- Hangs a dome camera under the crossbar of a rover's camera frame.
- Datum: the centre of the crossbar's underside. The bar is 20 mm wide and has a 5 mm slot along its middle that takes M5 slot nuts.
- Camera: 0.35 kg, flat base 108 mm across, three M4 threads on an 84 mm circle. The middle of the base is hollow, 68 mm across and 4 mm deep.
- All screws must be reachable with the crossbar already standing on the rover.
- Load: 3 g jolts, and a 50 N pull by hand.
- Outdoors and in plain sight, next to a white camera.
- One per rover, 300 a year.

The camera's threads lie on an 84 mm circle and the bar is only 20 mm wide, so something has to spread from one to the other. A flat disc does it: 3 mm 5052, laser cut, 108 mm across like the camera's base, and painted white.

Two 5.5 mm holes at ±25 mm take M5 screws from below into the bar's slot. Their low heads disappear into the camera's 68 mm hollow.

Three 4.5 mm holes take the camera's M4 screws from above. I turn the pattern so that all three miss the bar: two lie 21 mm to one side of its centreline and one 42 mm to the other. A key reaches each of them.

If the lone screw takes the whole 50 N, it pulls its side of the disc away from the bar and bends the disc most across the two M5 holes, 42 mm away: 2,100 N mm on 146 mm³, or 14 MPa.

CAD program (FreeCAD, mm):

```python
"""Dome adapter. Origin: the middle of its underside, 3 mm below the crossbar; x runs along the bar."""

import math
import FreeCAD as App
import Part
from FreeCAD import Vector

PLATE = 3
CLEAR = {3: 3.4, 4: 4.5, 5: 5.5, 6: 6.6}
ADAPTER_D, ADAPTER_SCREWS, DOME_SCREW_R = 108, [(-25, 0), (25, 0)], 42


def ring(radius, count, start=0):
    """Points evenly spaced on a circle."""
    turns = [math.radians(start + 360 * k / count) for k in range(count)]
    return [(radius * math.cos(a), radius * math.sin(a)) for a in turns]


DOME_HOLES = ring(DOME_SCREW_R, 3, 30)


def holes(points, d, depth):
    """Cylinders to cut as holes, from z = 0 up."""
    return [Part.makeCylinder(d / 2, depth, Vector(x, y, 0)) for x, y in points]


adapter = Part.makeCylinder(ADAPTER_D / 2, PLATE)
adapter = adapter.cut(holes(ADAPTER_SCREWS, CLEAR[5], PLATE))
adapter = adapter.cut(holes(DOME_HOLES, CLEAR[4], PLATE))

result = adapter
Part.show(result)
```
